In a small quadcopter an 18650 cell lies in a plastic trough and is pushed in from above by hand. This part takes the current from its negative end and presses the cell forwards.

Datum: x = 0 at the trough's rear wall, z = 0 at the cell's axis.

- The cell's end stands at x 5.3. Only the middle of it is bare; the insulating sleeve covers the rim.
- The wall reaches up to z 6. The part enters from below, through a slot 14.8 mm wide and 5.8 mm long, in a plate whose underside is at z −11.4. Other parts begin at z −12.2.
- A 10 x 3 mm magnet, fixed to the part, pulls the cell through it.
- A 1.8 mm lead is soldered on below the plate, at least 10 mm to one side.
- Push on the cell: 5 to 10 N.
- Current: 8 A steady, 20 A in bursts.
- 40 a year.

It must be spring and conductor in one, so I use phosphor bronze, 0.5 mm thick, laser cut as one blank, bent and nickel-plated.

The shape is a U. Its back lies on the wall and is bonded only at the top, and the magnet is glued behind the front leg only at its own top, so both legs bend; I estimate 8 N/mm. A 65 mm cell must bend it by about 1 mm, for about 8 N. At the bottom of the U that is 8 x 13 / 0.6 ≈ 170 MPa, well within spring bronze.

So the free leg leans 10° and its crest stands at x 6.3, 1 mm past the cell's end. With a lean of 7° the crest would stand at x 5.7, only 0.4 mm past it, which gives 0.4 x 8 ≈ 3 N instead of at least 5 N. The leg is pressed back by 0.5 mm while it passes the slot.

The front leg leans towards the cell, so its root stays behind the sleeved rim and only the crest touches, 1.2 mm above the axis. The leg narrows from 14.4 to 9 mm there, to stay on the bare middle. Above the crest it curls back and leads the cell in.

Two ears reach 11.8 mm out under the plate, each with a 1.2 mm solder hole. Being wider than the slot, they also keep the contact from being pulled up with the cell.

CAD program (CadQuery, mm):

```python
"""Rear contact. A U whose back lies on the rear wall, and whose front leg tapers to the crest. Drawn free at its place in the craft, DRAWN_IN into the cell: the rear wall is at x = -36, and the cell's axis at z = 27.4."""

import math
import cadquery as cq

TAIL_X = -37.2
CELL_L = 65
TROUGH_X = 38.5
END_T = 1.2
MAGNET_T = 3
MAGNET_SINK = 0.3
FRONT_WALL, REAR_WALL = TROUGH_X - END_T, TAIL_X + END_T  # their inner faces
STRIP_T = 0.3
PLUS_X = FRONT_WALL + MAGNET_SINK - MAGNET_T - STRIP_T  # the cell's two ends
MINUS_X = PLUS_X - CELL_L
LEAF_T, LEAF_W, LEAF_TOP, LEAF_CORNER = 0.5, 14.4, 33.2, 1.5
LEAF_R = 1
LEAF_Z = 15.4
LEAN = 10  # of the free leg
DRAWN_IN = 1  # a 65 mm cell bends the crest back by this, for about 8 N
CREST_Z, CREST_W, CURL_R, CURL, TIP_L = 28.6, 9, 6.5, 48, 0.8  # the crest meets only the can's bare base, and curls back as a lead-in
EAR_NECK, EAR_W, EAR_FROM, EAR_TO, EAR_R, SOLDER_Y, SOLDER_D = 1.2, 3.2, 8.4, 11.8, 1.2, 10.2, 1.2  # solder ears, which also hold it under the plate
LEG_L = (CREST_Z - LEAF_Z - LEAF_R - LEAF_T - (CURL_R - LEAF_R) * math.sin(math.radians(LEAN))) / math.cos(math.radians(LEAN))
LEG_X = MINUS_X + DRAWN_IN - (CURL_R + LEAF_T) * (1 - math.cos(math.radians(LEAN)))  # top of the leg's face
LEG_Z = CREST_Z - (CURL_R + LEAF_T) * math.sin(math.radians(LEAN))
SOLE_L = LEG_X - LEG_L * math.sin(math.radians(LEAN)) - (LEAF_R + LEAF_T) * (1 + math.cos(math.radians(LEAN))) - REAR_WALL
SOLE_X = REAR_WALL + LEAF_R + LEAF_T + SOLE_L / 2
LEAF_RUNS = [(LEAF_TOP - LEAF_Z - LEAF_R - LEAF_T, 90, LEAF_R), (SOLE_L, 90 - LEAN, LEAF_R), (LEG_L, LEAN + CURL, CURL_R), (TIP_L, 0, 0)]


def polar(r, angle):
    return r * math.cos(math.radians(angle)), r * math.sin(math.radians(angle))


def strip_section(start, heading, runs, thickness):
    """A bent strip seen from the side: down the outside of its bends, and back along the inside."""
    section = cq.Workplane("XZ").moveTo(*start)
    for straight, angle, radius in runs:
        section = section.line(*polar(straight, heading))
        if angle:
            chord = 2 * (radius + thickness) * math.sin(math.radians(angle / 2))
            section = section.tangentArcPoint(polar(chord, heading + angle / 2))
            heading += angle
    section = section.line(*polar(thickness, heading + 90))
    for straight, angle, radius in reversed(runs):
        if angle:
            heading -= angle
            chord = 2 * radius * math.sin(math.radians(angle / 2))
            section = section.tangentArcPoint(polar(-chord, heading + angle / 2))
        section = section.line(*polar(-straight, heading))
    return section.close()


def solder_ear():
    """One solder ear of the rear contact, on the +y side."""
    side = [(EAR_NECK / 2, LEAF_W / 2), (EAR_NECK / 2, EAR_FROM), (EAR_W / 2, EAR_FROM + (EAR_W - EAR_NECK) / 2), (EAR_W / 2, EAR_TO)]
    return (
        cq.Workplane("XY", origin=(SOLE_X, 0, LEAF_Z))
        .polyline(side + [(-along, out) for along, out in reversed(side)])
        .close()
        .moveTo(0, SOLDER_Y)
        .circle(SOLDER_D / 2)
        .extrude(LEAF_T)
        .edges("|Z and >Y")
        .fillet(EAR_R)
    )


root = LEG_Z - LEG_L * math.cos(math.radians(LEAN))
contact = (
    strip_section((REAR_WALL, LEAF_TOP), -90, LEAF_RUNS, LEAF_T)
    .extrude(LEAF_W / 2, both=True)
    .edges("|X")
    .edges(">Z")
    .fillet(LEAF_CORNER)
)

taper = (
    cq.Workplane("YZ", origin=(REAR_WALL + 2 * LEAF_T, 0, 0))
    .polyline([(LEAF_W / 2, root), (LEAF_W / 2, 2 * CREST_Z), (CREST_W / 2, 2 * CREST_Z), (CREST_W / 2, LEG_Z)])
    .close()
    .extrude(LEG_X - REAR_WALL)
)
contact = contact.cut(taper).cut(taper.mirror("XZ"))

ear = solder_ear()
result = contact.union(ear).union(ear.mirror("XZ"))
```
